- Gives an M4 stainless screw something to bite on behind a 5 mm plastic wall, when the screw goes in from outside and nobody can reach the back.
- Used 14 times in each boat, so 140 a year.
- Eight sit behind gently curved decks, under sensor brackets. Six sit on a flat floor round a window whose edge is 9 mm from the screw's axis; neighbouring screws there are 50 mm apart.
- The wall's hole is 4.5 mm. On the floor the screw reaches 4 mm past the wall, on the decks almost 6 mm.
- It must not turn while the screw is tightened to 1 N m, or when it is undone years later.
- The fittings weigh under 1 kg each. Salt water can creep along the screw.

One plate serves both places, so the tighter one sets its width. With the window's edge 9 mm from the screw, 12 mm leaves 3 mm clear.

The other way it is 22 mm long, to give the adhesive a lever against turning. At 1 N m the shear at the corners is 1,000 × 12.5/13,800 = 0.9 MPa, which a structural adhesive holds. A longer plate would stand further off the curved decks and need a thicker bed.

Its 4 mm thickness matches the screws' shortest reach and gives nearly six turns of M4 thread. It is stainless 316, as the salt water demands.

The blanks are laser-cut with 2 mm corners and then tapped in the middle. The flat shape needs no bending, and either face can be glued.

The part in CadQuery (millimetres):

```python
"""Nut plate. Glued behind a wall, for an M4 screw that goes in from outside."""

import cadquery as cq

NUT_PLATE = (12, 22, 4)

plate = (
    cq.Workplane("XY")
    .box(*NUT_PLATE, centered=(True, True, False))
    .edges("|Z")
    .fillet(2)
    .faces(">Z")
    .workplane(origin=(0, 0, NUT_PLATE[2]))
    .hole(4)
)

result = plate
```
